- Job: hang under the front corner of a valve tray on a robot arm, screen the tray's underside from spray and knocks, and carry the hood's front latch.
- Datum: x along the tray's edge from the elbow axis; depth inward from the box's outer plane; height down from the tray's underside.
- Tray above: Ø3.4 holes at x = 270, 305 and 340, 19 mm deep in.
- Latch: its base lies on the outer plane, with Ø3 rivets at x = 380 and 402, 19 mm down. Shut, it pulls up with as much as 500 N.
- To be screened: x = 260 to 415 along the edge and 100 mm inward across the front, at least 65 mm down.
- Room: to x = 430, 150 mm inward and 100 mm down.
- Yearly need: 60.

Two walls at a corner and a flange to hang them by make one folded part: 3 mm DC01, laser-cut, folded, tapped and painted.

The side wall lies in the box's outer plane. At the front the sheet turns the corner and runs 114 mm inward. Along the top of the side wall a flange folds in under the tray, 34 mm deep overall. The latch pulls upward, so it presses this flange against the tray. It pulls about 5 mm outside the outer plane, though, and the flange bears only from 6 mm inside it. The three M3 screws, 13 mm further in, therefore hold the guard in place and also keep it from tipping, with about 500 × 11 / 13 = 420 N in all, which even one of them bears. Sheet 3 mm thick gives them six turns of thread.

The flange runs above the latch as well, so the 500 N passes into the tray close to where it arises.

Both lower edges end in a 14 mm lip that leans out by 20°. It stiffens the free edges and turns the raw sheet edge away from the hoses behind. With the lips the guard hangs 75 mm down.

The corner's fold stops 10 mm below the tray, and a front wall cut off level with it would let spray in through a slot of that height. Clear of the fold, the wall therefore rises by 9 mm, to end 1 mm under the tray. Only the relief that the folds need at the corner stays open, at most 10 mm each way.

The part in FreeCAD (millimetres):

```python
"""Box guard. x runs as in the brief; y points up from the tray's underside, and z out of the box, whose outer plane is z = 3."""

import math
import FreeCAD as App
import Part
from FreeCAD import Vector


def polygon(points):
    return Part.Face(Part.makePolygon([*points, points[0]]))


def plate(outline, t, holes=()):
    """Flat stock cut to an outline, with holes (x, y, d)."""
    flat = polygon([Vector(x, y, 0) for x, y in outline]).extrude(Vector(0, 0, t))
    for x, y, d in holes:
        flat = flat.cut(Part.makeCylinder(d / 2, t + 2, Vector(x, y, -1)))
    return flat


def edge_of(a, b):
    turn = math.degrees(math.atan2(b[1] - a[1], b[0] - a[0]))
    return App.Placement(Vector(*a, 0), App.Rotation(Vector(0, 0, 1), turn))


def bent(panel, t, r):
    """A bent piece from its panel (outline, holes, flanges). Each flange (a, b, angle, panel) starts left of the line from a to b, which is its x."""
    outline, holes, flanges = panel
    sheet = plate(outline, t, holes)
    for a, b, angle, flange in flanges:
        z, long = t + r if angle > 0 else -r, math.dist(a, b)
        end = polygon([Vector(0, 0, 0), Vector(0, 0, t), Vector(long, 0, t), Vector(long, 0, 0)])
        bend = end.revolve(Vector(0, 0, z), Vector(math.copysign(1, angle), 0, 0), abs(angle))
        fold = App.Placement(Vector(0, 0, 0), App.Rotation(Vector(1, 0, 0), angle), Vector(0, 0, z))
        place = edge_of(a, b)
        sheet = sheet.fuse(bend.transformed(place.toMatrix()))
        sheet = sheet.fuse(bent(flange, t, r).transformed((place * fold).toMatrix()))
    return sheet.removeSplitter()


BOX_Y = (-315, 85)
TRAY_T = 3
LATCH_U = (8, 391)
LATCH_RIVETS = [(-11, -22), (11, -22)]
GUARD_U, GUARD_H, GUARD_L, GUARD_LIP, GUARD_SCREWS = (256, 414), 72, 108, (20, 14), [(u, -296) for u in (270, 305, 340)]


def rectangle(x0, x1, y0, y1):
    return [(x0, y0), (x1, y0), (x1, y1), (x0, y1)]


def flange_on(a, b, angle, high):
    return a, b, angle, (rectangle(0, math.dist(a, b), 0, high), [], [])


GUARD_THREADS = [Part.makeCylinder(3 / 2, TRAY_T + 2, Vector(u, 0, BOX_Y[0] + TRAY_T - y), Vector(0, -1, 0)) for u, y in GUARD_SCREWS]


def guard_panel():
    (u0, u1), top, low = GUARD_U, -2 * TRAY_T, 12 - GUARD_H
    wide, holes = top - low - 4, [(u0 + 17, top - 10, 4), *((LATCH_U[1] + x, w + TRAY_T, 3.2) for x, w in LATCH_RIVETS)]
    rise = 4 - top - 1  # clear of its bend, the front wall goes up to 1 under the tray
    front = ([(0, 0), (wide - 4, 0), (wide, 4), (wide, GUARD_L), (-rise, GUARD_L), (-rise, 4)], [], [flange_on((wide, GUARD_L), (wide, 4), *GUARD_LIP)])
    return ([(u0, low), (u1 - 4, low), (u1, low + 4), (u1, top - 4), (u1 - 4, top), (u0, top)], holes, [
        flange_on((u1 - 4, low), (u0, low), *GUARD_LIP), ((u1, top - 4), (u1, low + 4), -90, front), flange_on((u0, top), (u1 - 4, top), -90, 28)])


result = bent(guard_panel(), TRAY_T, TRAY_T).cut(GUARD_THREADS)
Part.show(result)
```
